A rigid tow link joins two cardan joints of a pipeline pig, with their yaw axes 52 mm apart, and pulls up to 4.1 kN along its length. At each end it houses a bronze ring, 26.2 mm in diameter about the yaw axis and 21.3 mm high with 9 mm corners, on two pins with M6 x 0.5 threads and 7 mm coned heads, whose cones seat 14.2 mm from the link's axis. A 9 mm stud enters each ring and swings up to 55° in every direction about the yaw axis and a pitch axis 3.5 mm further out. The face that the rear stud stands on is 16.2 mm from the yaw axis. A 2 mm cable runs through and needs room to bow 7.5 mm off centre. The link is flooded with water or fuel. Build 20 a year.

The joints decide the ends and the cable decides the middle. An 18 mm bore takes the bowed cable, which reaches 8.5 mm from the axis. Round it, a 24 mm shank carries the pull at only 4,110 / 198 = 21 MPa.

The ends swell to 30 mm collars. That is as large as the swing allows: at 55° of pitch the rim comes down on the rear stud's face and is the stop. Oval pockets of 26.4 x 21.6 mm, begun with a 21.8 mm bore, leave 4.1 mm of wall where the pins are screwed in. The pin axes lie 4.5 mm from each end, which keeps the rim out of the stud's way but leaves 1.5 mm of metal in front of the thread. Its shear is about 2,055 / (2 × 1.5 × 3.3) = 208 MPa, so the link is 420 stainless with a yield of at least 700 MPa, and this spot needs a pull test.

It is turned and bored from bar, 61 mm long; pockets are milled and the pin threads cut in a jig.

The part in CadQuery (millimetres):

```python
"""Rear link."""

from math import cos, radians, sin
import cadquery as cq

EDGE = 0.5  # chamfer
LINK_LONG = 61
PIN_IN = 4.5
SHANK_D, COLLAR_D, COLLAR_LONG, COLLAR_FILLET, COLLAR_RIM = 24, 30, 12.5, 2, 0.3
SWING = 55  # of a joint: a taut link asks 52 in a bend with a radius of two bores
STUD_D = 9
POCKET, POCKET_CORNER, POCKET_DEEP, POCKET_FILLET = (26.4, 21.6), 9, 14.4, 6.35
POCKET_BORE, POCKET_BORE_DEEP, LINK_BORE = 21.8, 12.8, 18  # the cable's slack lies in the link's bore
MOUTH_HIGH, MOUTH_CORNER, MOUTH_LONG = 22.2, 9, 1.5
PIVOT_THREAD = 6
YAW_SEAT = 14.2
MOUTH_R = round((STUD_D / 2 + PIN_IN * sin(radians(SWING))) / cos(radians(SWING)), 2)


def turned(half):
    """A solid turned about x; half holds (x, radius) of its +x half and runs toward +x."""
    points = [(-x, r) for x, r in half[::-1]] + half
    end = half[-1][0]
    return cq.Workplane("XY").polyline([(-end, 0), *points, (end, 0)]).close().revolve(360, (0, 0), (1, 0))


def yaw_threads():
    """The room of a tapped hole along z through the collar, countersunk from both ends down to YAW_SEAT."""
    r, top = PIVOT_THREAD / 2, COLLAR_D / 2 + EDGE
    wide = r + top - YAW_SEAT
    return (
        cq.Workplane("XZ", origin=(LINK_END - PIN_IN, 0, 0))
        .polyline([(0, -top), (wide, -top), (r, -YAW_SEAT), (r, YAW_SEAT), (wide, top), (0, top)])
        .close()
        .revolve(360, (0, 0), (0, 1))
    )


LINK_END = LINK_LONG / 2
COLLAR_START = LINK_END - COLLAR_LONG
LINK_HALF = [
    (COLLAR_START, SHANK_D / 2),
    (COLLAR_START, COLLAR_D / 2 - EDGE),
    (COLLAR_START + EDGE, COLLAR_D / 2),
    (LINK_END - COLLAR_RIM, COLLAR_D / 2),
    (LINK_END, COLLAR_D / 2 - COLLAR_RIM),
]
JOINT_BORE = [
    (LINK_END - POCKET_BORE_DEEP - (POCKET_BORE - LINK_BORE) / 2, LINK_BORE / 2),
    (LINK_END - POCKET_BORE_DEEP, POCKET_BORE / 2),
    (LINK_END, POCKET_BORE / 2),
]


def joint_pocket():
    """The room that is milled in a link's +x end for the gimbal ring, with its mouth and the yaw pins' threads."""
    end = cq.Workplane("YZ", origin=(LINK_END, 0, 0))
    pocket = (
        end.placeSketch(cq.Sketch().rect(*POCKET).vertices().fillet(POCKET_CORNER))
        .extrude(-POCKET_DEEP)
        .faces("<X")
        .edges()
        .fillet(POCKET_FILLET)
    )
    mouth = (
        cq.Workplane("YZ", origin=(LINK_END, 0, 0))
        .placeSketch(cq.Sketch().rect(2 * MOUTH_R, MOUTH_HIGH).vertices().fillet(MOUTH_CORNER))
        .extrude(-MOUTH_LONG, taper=45)
    )
    return pocket.union(mouth).union(yaw_threads())


link = (
    turned(LINK_HALF)
    .edges("%CIRCLE")
    .filter(lambda e: abs(e.radius() - SHANK_D / 2) < 1e-3)
    .fillet(COLLAR_FILLET)
    .cut(turned(JOINT_BORE))
)
pocket = joint_pocket()
for turn in (0, 180):
    link = link.cut(pocket.rotate((0, 0, 0), (0, 0, 1), turn))

result = link
```
